Without something to hold it, a toy car's motor would slide back out of its gearbox. Design the piece that pulls it in. Measure x from the gearbox's output shaft toward the motor, and z from the motor's axis.

- The gearbox neck has flats at z = ±8.7, ending at x = 38.5.
- A hook stands on each flat, 5 mm wide and 1.4 mm long. Its catching face is at x = 32 and faces away from the motor. A lip reaches 1.2 mm over it, with 0.95 mm of room below.
- The motor has flats at z = ±7.5 and ends at x = 53, where a round 10 mm boss sticks out 2 mm. Two solder tags lie on the flat at z = -7.5, from x = 49.8 to 52.8, with 9.2 mm between them.
- A cap slides over the last 5.4 mm of the motor and leaves 1 mm above the flats and 0.9 mm behind the end.
- Wanted pull: 5 to 15 N in all, kept up through knocks. The motor weighs 17 g.
- It is fitted by hand, without tools, and the motor should stay visible.
- 80,000 a year.

A steady pull and fitting by hand call for something elastic. I mould the strap in clear TPU, so the motor can be seen through it.

It is a U: a ring behind the motor with two legs along its flats. The cap leaves 0.9 mm at the end, so the strap is 0.8 mm thick. The ring has a 10.2 mm hole for the motor's boss, which keeps the strap central.

Each leg ends in a window, 5.3 x 1.6 mm, that drops over a hook. The window's far edge lies 1.2 mm short of the hook's catching face, so fitting stretches about 20 mm of leg by 6%. In a soft TPU of 14 MPa, with 7.4 mm² to a leg on average, I estimate 12 N in all from that, still to be tested.

The stretch is long and the TPU soft so that the pull lasts. Strap, motor and gearbox can together be 0.2 mm off, which takes or adds 2 N: that gives 10 to 14 N when new. Stretched TPU loses about a third of its pull in time, which leaves nearly 7 N at the least. A stretch of 0.5 mm in a TPU of 28 MPa would start at 10 N, but the same 0.2 mm would take 4 N, and the 6 N left would become 4 N in time, under the 5 N wanted.

The legs are 8.6 mm wide under the cap, to pass between the solder tags, and widen to nearly 12 mm at the hooks, where the window takes part of the width. Some 4 mm of material is left beyond each window. The mould's core stands between the legs, and two slides form their outsides and windows.

The part in FreeCAD (millimetres):

```python
"""Motor strap."""

import FreeCAD as App
import Part
from FreeCAD import Vector

CASE_W = 18.8
NECK_END = 38.5
NECK_W = 17.4
HOOK_X, HOOK_W, HOOK_T, HOOK_LIP = 32, 5, 1.4, 1.2
MOTOR_X = 28
MOTOR_AF = 15
MOTOR_L = 25
MOTOR_BOSS_D = 10
MOTOR_END = MOTOR_X + MOTOR_L
STRAP_T, STRAP_W, STRAP_STRETCH = 0.8, 8.6, 1.2  # the last is how far the strap, drawn unstretched, reaches into its hooks; by estimate it pulls with 12 N when new, in TPU of 14 MPa
CAP_FROM = 47.6

STRAP_FROM = HOOK_X - HOOK_LIP - 1.6
WINDOW_X, WINDOW_L, WINDOW_W = HOOK_X + STRAP_STRETCH + HOOK_T / 2 + 0.1, HOOK_T + 0.2, HOOK_W + 0.3
STRAP_INSIDE = [(STRAP_FROM, NECK_W / 2 + 0.12), (NECK_END + 0.3, NECK_W / 2 + 0.02), (CAP_FROM - 1.5, MOTOR_AF / 2 + 0.1), (MOTOR_END, MOTOR_AF / 2 + 0.02)]


def mirrored(points):
    """The points on the other side of the x axis, in reverse order."""
    return [(x, -y) for x, y in reversed(points)]


def make_motor_strap():
    """Passes round the motor's end and over both hooks."""
    outside = [(MOTOR_END + STRAP_T, MOTOR_AF / 2 + STRAP_T - 0.5), (MOTOR_END + STRAP_T - 0.5, MOTOR_AF / 2 + STRAP_T),
               *[(x, z + STRAP_T) for x, z in STRAP_INSIDE[-2::-1]]]
    profile = STRAP_INSIDE + mirrored(STRAP_INSIDE) + mirrored(outside) + outside
    wire = Part.makePolygon([Vector(x, -6, z) for x, z in profile + profile[:1]])
    strap = Part.Face(wire).extrude(Vector(0, 12, 0))

    side = [(MOTOR_END + 1, STRAP_W / 2 - 0.1), (CAP_FROM - 1.5, STRAP_W / 2), (NECK_END + 0.3, 5.7), (STRAP_FROM, 5.9)]
    outline = side + mirrored(side)
    height = 2 * (CASE_W + 2)
    wire = Part.makePolygon([Vector(x, y, -height / 2) for x, y in outline + outline[:1]])
    strap = strap.common(Part.Face(wire).extrude(Vector(0, 0, height)))
    window = Part.makeBox(WINDOW_L, WINDOW_W, height, Vector(WINDOW_X - WINDOW_L / 2, -WINDOW_W / 2, -height / 2))
    strap = strap.cut(window)

    end = Part.makeCylinder((MOTOR_AF - 0.4) / 2, STRAP_T, Vector(MOTOR_END, 0, 0), Vector(1, 0, 0))
    strap = strap.fuse(end).removeSplitter()
    boss = Part.makeCylinder(MOTOR_BOSS_D / 2 + 0.1, 4 * MOTOR_END, Vector(-2 * MOTOR_END, 0, 0), Vector(1, 0, 0))
    return strap.cut(boss).removeSplitter()


result = make_motor_strap()
Part.show(result)
```
